This part closes the open side of a polystyrene cell culture tray for good, and the next flask in a stack rests on it. Two million are needed a year. Sizes in mm, from the tray's top land (z), the land's standing edge (y) and the centreline.
- Land: 1.6 wide; outline 134 × 193, shoulders from y 164.6 at 30° to the crosswise line, corners R7.5.
- Neck: 29.6 outside, axis through y 193, z −13.4, rising 4°, with a 1 mm root fillet. Its crown stands 1.4 above the land, and the land arches over it.
- Next flask: rests on a bead 1.5 high and 1.2 wide, 1.2 inside the land's outline at the sides and 4 at the standing end. It must not slide off, stick or scratch the viewing area. The bead has an 8 mm break for air, centred on y 94.5, on the right seen from above with the neck pointing away.
- On end, the flask stands on this part's edge and on tray feet at y −1.5, whose tops are at z −2.7.
- Leaktight at 0.02 bar, clear, no residues near cells, gamma sterilised.

A residue-free, leaktight joint to polystyrene points to an ultrasonic weld, so the lid is clear polystyrene too, injection moulded. The window is 1.6 mm thick; as a simply supported plate it sees 0.45 × 0.002 × (131/1.6)² ≈ 6 MPa.

A ridge 0.3 mm high and 0.4 mm wide follows the middle of the land and melts to a film of about 0.04 mm. A saddle fits over the neck's crown and carries the ridge through without a break. The skirt hangs 2.4 mm, with 0.3 mm of play a side and a lead-in. It ends at y −1.5, in the plane of the feet. A half collar closes round the neck's root.

On top, a rim 1.2 mm high keeps the next bead from sliding. It is lower than the bead, so the bead lands first and the faces stay apart. An 8 mm gap, in line with the bead's break, admits air. The rim is wider at the standing end, where the bead sits farther in, and over the saddle, where the neck takes up the lid's thickness. The gate pip stops at rim height, 0.3 mm below the next floor.

CAD program (CadQuery, mm):

```python
"""Lid. Here z runs up from the tray floor's outer face, with the land at z 46.1, and y from the lid's standing edge, with the land's at y 1.5."""

from math import cos, radians, sin, tan
import cadquery as cq

width, length = 137, 196  # over the lid
shoulder_y, shoulder_angle, corner_r = 167, 30, 9
depth = 44.5  # from the plasma-treated growth surface to the welded lid; lying flat, 400 mL stays just under the neck
wall = 1.6
draft_angle = 1
rib_draft = 5
slope = tan(radians(draft_angle))
skirt_t, skirt_h, collar_w, collar_draft = 1.2, 2.4, 40, 5
joint_gap, lead_in, lead_angle = 0.3, 0.5, 30  # the lead-in is inside the skirt's lower edge
director_h, director_w, director_flank = 0.3, 0.4, 30  # a pointed ridge on the lid; its melt stays on the tray's land
tray_inset = skirt_t + joint_gap
joint_z = wall + depth  # the tray is widest here
skirt_z, lid_z = joint_z - skirt_h, joint_z + wall
rim_w, rim_h, rim_r, rim_extra = 2.1, 1.2, 0.5, 2.5  # the rim is wider over the neck, and at the standing end, where it meets the next flask's bead
gap_y, gap_l = 96, 8
keeper_x, keeper_y, keeper_l, keeper_w, keeper_h = 63.5, 101, 76, 1, 0.6
neck_z = 32.7
neck_angle = 4
neck_d = 29.6
neck_sunk = 5
root_r = 1
neck_plane = cq.Plane(
    origin=(0, length - tray_inset, neck_z),
    xDir=(-1, 0, 0),
    normal=(0, cos(radians(neck_angle)), sin(radians(neck_angle))),
)
mark_depth = 0.12
gate_y, gate_d, gate_tip_d = 176, 3.5, 2.4  # the gate mark stands up to the rim's level, where the sprue is cut
frame_l, frame_w, frame_r, frame_line = 28.5, 13.5, 2, 0.4
ejector_d, ejector_pairs, ejector_odd = 3.5, ((63, 163), (29.5, 183), (62, 7), (12.5, 5.5)), (63.5, 85)


def level(z, down=False):
    """A sketch plane at height z that faces up or down."""
    way = -1 if down else 1
    return cq.Plane(origin=(0, 0, z), xDir=(way, 0, 0), normal=(0, 0, way))


def turned(points, plane):
    """A solid of revolution about the plane's normal; the (radius, height) points are closed to the axis."""
    solid = (
        cq.Workplane("XZ")
        .polyline([(0, points[0][1]), *points, (0, points[-1][1])])
        .close()
        .revolve(360, (0, 0, 0), (0, 1, 0))
    )
    return cq.Workplane(obj=solid.val().moved(cq.Location(plane)))


def drafted(inset, z0, z1, angle=draft_angle, start=0, end=length):
    """A block of the flask's plan from start to end, inset from the lid's edge at z0 and narrowing toward z1."""
    top_x = width / 2 - (end - shoulder_y) / tan(radians(shoulder_angle))
    half = [(width / 2, start), (width / 2, shoulder_y), (top_x, end)]
    return (
        cq.Workplane(level(z0, down=z1 < z0))
        .polyline(half + [(-x, y) for x, y in reversed(half)])
        .close()
        .offset2D(-corner_r)
        .offset2D(corner_r - inset)  # rounds the corners
        .extrude(abs(z1 - z0), taper=angle)
    )


def sleeve(inset, z0, z1, at=joint_z):
    """A block that narrows upward and has that inset at the height at."""
    return drafted(inset - (at - z0) * slope, z0, z1)


def ridge(inset, w, z0, z1, angle):
    """A rib that runs round the plan, w wide at its root z0, with both flanks drafted."""
    lean = abs(z1 - z0) * tan(radians(angle))
    return drafted(inset, z0, z1, angle).cut(drafted(inset + w - lean, z1, z0, angle))


top_z, collar_z, r, lean = lid_z + rim_h, neck_z - wall, neck_d / 2, tan(radians(neck_angle))
collar_top_w = collar_w + 2 * neck_d * tan(radians(collar_draft))
collar = (
    cq.Workplane(neck_plane)
    .workplane(offset=-neck_sunk)
    .polyline([(-collar_w / 2, 0), (collar_w / 2, 0), (collar_top_w / 2, neck_d), (-collar_top_w / 2, neck_d)])
    .close()
    .extrude(2 * neck_sunk)
    .intersect(sleeve(0, collar_z, joint_z, at=skirt_z))
)

# Window, skirt with its lead-in, and half collar
lid = (
    sleeve(0, skirt_z, top_z, at=skirt_z)
    .cut(drafted(skirt_t - lead_in - skirt_h * slope, skirt_z, joint_z, lead_angle))
    .union(collar)
    .cut(sleeve(skirt_t, collar_z, joint_z))
)

# The collar clears the neck and its root fillet
notch = turned([(r + joint_gap + root_r, 0), (r + joint_gap, 2 * root_r), (r + joint_gap, neck_sunk)], neck_plane)
above = cq.Workplane(level(joint_z)).rect(width, 3 * length).extrude(depth)
lid = lid.cut(notch.cut(above))

# Energy director for the ultrasonic weld
lid = lid.union(ridge(tray_inset + (wall - director_w) / 2, director_w, joint_z, joint_z - director_h, director_flank))

# A saddle sits on the neck's crown, with the director unbroken through it, and runs out to both sides
outer, inner, mid = r * lean, r * lean - wall - joint_gap, (joint_z - neck_z) * lean - wall / 2
tip = director_w / 2 - director_h * tan(radians(director_flank))
saddle = turned(
    [
        (r - wall, inner - wall / 2),
        (r, inner),
        (r, mid - director_w / 2),
        (r - director_h, mid - tip),
        (r - director_h, mid + tip),
        (r, mid + director_w / 2),
        (r, outer),
        (r + joint_gap, neck_sunk),
    ],
    neck_plane,
)
lid = lid.cut(saddle)

# Stacking rim, its air gap, and a low rib that flanks the next flask's bead
lid = lid.cut(drafted(rim_w, top_z, lid_z, rib_draft, start=rim_extra, end=length - rim_extra))
lid = lid.faces(">Z").edges().fillet(rim_r)
gap = (
    cq.Workplane(level(lid_z))
    .moveTo(width / 2, gap_y)
    .rect(3 * rim_w, gap_l)
    .extrude(rim_h, taper=-rib_draft)
)
keeper = (
    cq.Workplane(level(lid_z))
    .moveTo(keeper_x, keeper_y)
    .slot2D(keeper_l, keeper_w, 90)
    .extrude(keeper_h, taper=rib_draft)
)
lid = lid.cut(gap).union(keeper)

# Framed panel with the gate in its middle
panel = (
    cq.Workplane(level(lid_z))
    .moveTo(0, gate_y)
    .rect(frame_l - 2 * frame_line, frame_w - 2 * frame_line)
    .extrude(mark_depth)
    .edges("|Z")
    .fillet(frame_r - frame_line)
)
frame = (
    cq.Workplane(level(lid_z))
    .moveTo(0, gate_y)
    .rect(frame_l, frame_w)
    .extrude(mark_depth)
    .edges("|Z")
    .fillet(frame_r)
    .cut(panel)
)
gate = cq.Workplane(obj=cq.Solid.makeCone(gate_d / 2, gate_tip_d / 2, rim_h, cq.Vector(0, gate_y, lid_z)))
lid = lid.union(frame).union(gate)

# Ejector marks
ejectors = (
    cq.Workplane(level(joint_z))
    .pushPoints([ejector_odd, *[(side * x, y) for x, y in ejector_pairs for side in (-1, 1)]])
    .circle(ejector_d / 2)
    .extrude(mark_depth)
)
lid = lid.cut(ejectors)

result = lid
```
